Thrust of up to 635 N, and about 1.9 kN on average in a crash, has to pass from a ball nut to a table beside it, through a 24 mm slot in the tube, 39 mm in bore, that encloses the nut; 2,000 a year. From the screw axis and the seat of the nut's flange: the flange is 30 mm across flats and 8 mm thick with four M3 on a 21 mm square, the nut's body is 22 mm across and reaches 24 mm back, and the screw is 12 mm. The table's face lies 6.5 mm to one side and takes three M5 21 mm apart and two 5 mm dowels midway between them, 34.5 mm below the axis and centred 20 mm back; with the table home, 2 mm before its stop, a cushion begins 29 mm back and a fixed 38 mm nose 46 mm back.

Head and arm share one outline along the screw, so the blank is a 6063-T6 extrusion, cut to length and milled at the seats.

The head is 27 mm long and 37 mm across, 1 mm clear of the tube. Its 23 mm bore leaves the nut 0.5 mm all round, so the nut can find the screw's line before it is tightened. A saddle under the flange, with 0.4 mm of gap, keeps the nut from turning meanwhile.

The arm is 13 mm thick and 54 mm long, twice the head, because thrust acts 34.5 mm from the table screws: 635 × 0.0345 = 22 N m. Over the outer screws, 42 mm apart, that makes 520 N each, which with a third of the thrust is 560 N. An M5 tightened to 5 N m clamps with about 5 kN and holds 750 N by friction. The dowels take the crash. Behind the head the arm drops to 20.5 mm below the axis and passes 1.5 mm under the nose.

The model, in CadQuery:

```python
"""Nut bracket. z = 0 is the seat of the nut's flange. The arm is longer than the head, and passes under flange, damper and nose."""

from math import radians, tan
import cadquery as cq

STROKE = 100
OVERTRAVEL = 2
PITCH = {3: 0.5, 4: 0.7, 5: 0.8}
LEAD_IN = 0.5
SLIP = 0.02  # by which the dowels' holes are smaller than the dowels, for a press fit
FRAME_L = 200
GUIDE_H = 24
BLOCK_SEAT_X = -17.5
RAIL_SEAT_X = BLOCK_SEAT_X + GUIDE_H
DOWEL_D = 5
FLANGE_D, FLANGE_W, FLANGE_T = 37, 30, 8
NUT_PITCH = 21
NUT_TAP_L = 8.5
BRACKET_BORE, BRACKET_HOLE_D, BRACKET_WALL = 23, 14, 2.5
SADDLE_W, SADDLE_Y, SADDLE_L, SADDLE_GAP = 22, -20, 7, 0.4  # lies under a flat of the nut's flange and clocks it
ARM_W, ARM_END_Y, ARM_TOP_Y, ARM_L, ARM_R = 2 * RAIL_SEAT_X, -41, -20.5, 54, 2
ARM_SCREW_Y, ARM_PITCH, ARM_THREAD = -34.5, 21, 5
DAMPER_T = 12
FRONT_COVER_L = 11
RETAINER_T = 4
RETAINER_GAP = 1  # between the nose and the retainer, which carries the damper; the bearings that it clamps may be 0.5 narrow
NOSE_L = 21
NOSE_AT = FRAME_L - NOSE_L
RETAINER_AT = NOSE_AT - RETAINER_GAP - RETAINER_T
FLANGE_AT = FRONT_COVER_L + DAMPER_T + STROKE + OVERTRAVEL
BRACKET_AT = FLANGE_AT + FLANGE_T
BRACKET_L = RETAINER_AT - DAMPER_T - OVERTRAVEL - BRACKET_AT
ARM_AT = BRACKET_AT - SADDLE_L + ARM_L / 2

ARM_HOLES = [(ARM_SCREW_Y, ARM_AT + k * ARM_PITCH) for k in (-1, 0, 1)]
ARM_DOWELS = [(ARM_SCREW_Y, ARM_AT + side * ARM_PITCH / 2) for side in (-1, 1)]


def half_section(*corners):
    """The solid revolved about Z, from (diameter, z) corners."""
    points = [(d / 2, z) for d, z in corners]
    return cq.Workplane("XZ").polyline(points).close().revolve(360, (0, 0, 0), (0, 1, 0))


def drill_depth(size, thread_l):
    return thread_l + 2 * PITCH[size]


def tapped_hole(size, thread_l):
    """Tapped over thread_l, with the drill's run-on and point."""
    core, depth = size - PITCH[size], drill_depth(size, thread_l)
    return half_section((0, 0), (size, 0), (size, thread_l), (core, thread_l), (core, depth), (0, depth + core / 2 / tan(radians(59))))


# saddle and arm
arm = (
    cq.Workplane("XY", origin=(0, 0, -SADDLE_L))
    .polyline([
        (-SADDLE_W / 2, 0),
        (-SADDLE_W / 2, SADDLE_Y),
        (-ARM_W / 2, SADDLE_Y),
        (-ARM_W / 2, ARM_END_Y),
        (ARM_W / 2, ARM_END_Y),
        (ARM_W / 2, SADDLE_Y),
        (SADDLE_W / 2, SADDLE_Y),
        (SADDLE_W / 2, 0),
    ])
    .close()
    .extrude(ARM_L)
    .edges("|Z")
    .filter(lambda e: e.Center().y < -1 and abs(e.Center().x - ARM_W / 2) > 1e-3)
    .fillet(ARM_R)
)
flange_room = cq.Workplane("XY").box(2 * FLANGE_W, FLANGE_W, SADDLE_L, centered=(True, False, False))
damper_room = cq.Workplane("XY").box(2 * FLANGE_W, FLANGE_W, ARM_L, centered=(True, False, False))
arm = (
    arm
    .cut(flange_room.translate((0, -FLANGE_W / 2 - SADDLE_GAP, -SADDLE_L)))
    .cut(damper_room.translate((0, ARM_TOP_Y, BRACKET_L)))
)

# head, with the outline of the nut's flange
head = (
    cq.Workplane("XY")
    .circle(FLANGE_D / 2)
    .extrude(BRACKET_L)
    .intersect(cq.Workplane("XY").rect(FLANGE_W, FLANGE_W).extrude(BRACKET_L))
)

bore = half_section((0, 0), (BRACKET_BORE + 2 * LEAD_IN, 0), (BRACKET_BORE, LEAD_IN), (BRACKET_BORE, BRACKET_L - BRACKET_WALL), (0, BRACKET_L - BRACKET_WALL))
nut_hole = tapped_hole(3, NUT_TAP_L).val()
nut_holes = cq.Workplane("XY").rarray(NUT_PITCH, NUT_PITCH, 2, 2).eachpoint(lambda loc: nut_hole.moved(loc))

bracket = (
    head
    .union(arm)
    .cut(cq.Workplane("XY").circle(BRACKET_HOLE_D / 2).extrude(BRACKET_L))
    .cut(bore)
    .cut(nut_holes)
)

# screws and dowels, from the table's seat
seat = cq.Workplane("YZ", origin=(ARM_W / 2, 0, 0))
bracket = (
    bracket
    .copyWorkplane(seat)
    .pushPoints([(y, at - BRACKET_AT) for y, at in ARM_HOLES])
    .hole(ARM_THREAD)
    .copyWorkplane(seat)
    .pushPoints([(y, at - BRACKET_AT) for y, at in ARM_DOWELS])
    .hole(DOWEL_D - SLIP)
)

result = bracket
```
